Foam discs, 32 mm across and 4 mm thick, are thrown by a spinning part on a motor shaft. They pass between it and a fixed rubber rail, whose face is 38.2 mm from the shaft's axis. The disc must be gripped firmly but not marked, and should leave at 8 to 9 m/s, which is about half the rim's speed because it rolls along the rail.

Heights are from the channel's floor. The disc lies from 0 to 4 mm. The channel's cover spans 5 to 7 mm and has a 5.8 mm hole over the shaft. The shaft is 2 mm in diameter, comes up through the floor and ends at 7 mm. On the side away from the disc, the housing's wall is 9.7 mm from the axis. The motor turns at about 21,500 rpm with this part on it and gives at most 1.4 N mm. We build 100,000 toys a year.

A rim speed near 18 m/s at 21,500 rpm means a diameter of 16 mm. That leaves 1.7 mm to the housing's wall and a gap of 38.2 − 8 = 30.2 mm to the rail, so each disc is squeezed by 1.8 mm.

One soft material can grip both foam and steel, so the roller is a single moulding in TPU. Its bore is 1.8 mm on the 2 mm shaft and holds by its own stretch. At full speed the rim's hoop stress is only about 1,200 x 18² = 0.4 MPa.

The rim is 3.8 mm high and runs 0.6 mm clear of floor and cover. Inside, the roller is hollowed to a 2 mm rim and a 1.8 mm web, which keeps it light for a quick start and evenly thick for moulding. The hub is 5 mm across and 6.5 mm high: it rises through the cover's hole with 0.4 mm to spare and uses nearly all of the shaft. The rim's edges are bevelled by 0.3 mm.

The model, in FreeCAD:

```python
"""Roller. Here z = 0 is its underside, 0.6 mm above the channel's floor."""

import FreeCAD as App
import Part
from FreeCAD import Vector

MOTOR_SHAFT = 2
ROLLER_D = 16
RIM_H = 3.8
ROLLER_GRIP = 0.2


def turn(profile):
    """A (radius, z) outline revolved about z."""
    points = [Vector(x, 0, z) for x, z in profile]
    face = Part.Face(Part.makePolygon([*points, points[0]]))
    return face.revolve(Vector(0, 0, 0), Vector(0, 0, 1), 360)


r, hub, height = ROLLER_D / 2, 2.5, 6.5
bore, lead = (MOTOR_SHAFT - ROLLER_GRIP) / 2, 0.3
rim = [(r - 0.3, 0), (r, 0.3), (r - 0.05, RIM_H - 0.3), (r - 0.35, RIM_H), (r - 2, RIM_H)]
# soft, so that it grips both the shaft and the foam
roller = turn([(bore + lead, 0), *rim, (r - 2.1, 1.8), (hub + 0.1, 1.8), (hub, height), (bore, height), (bore, lead)])

result = roller
Part.show(result)
```
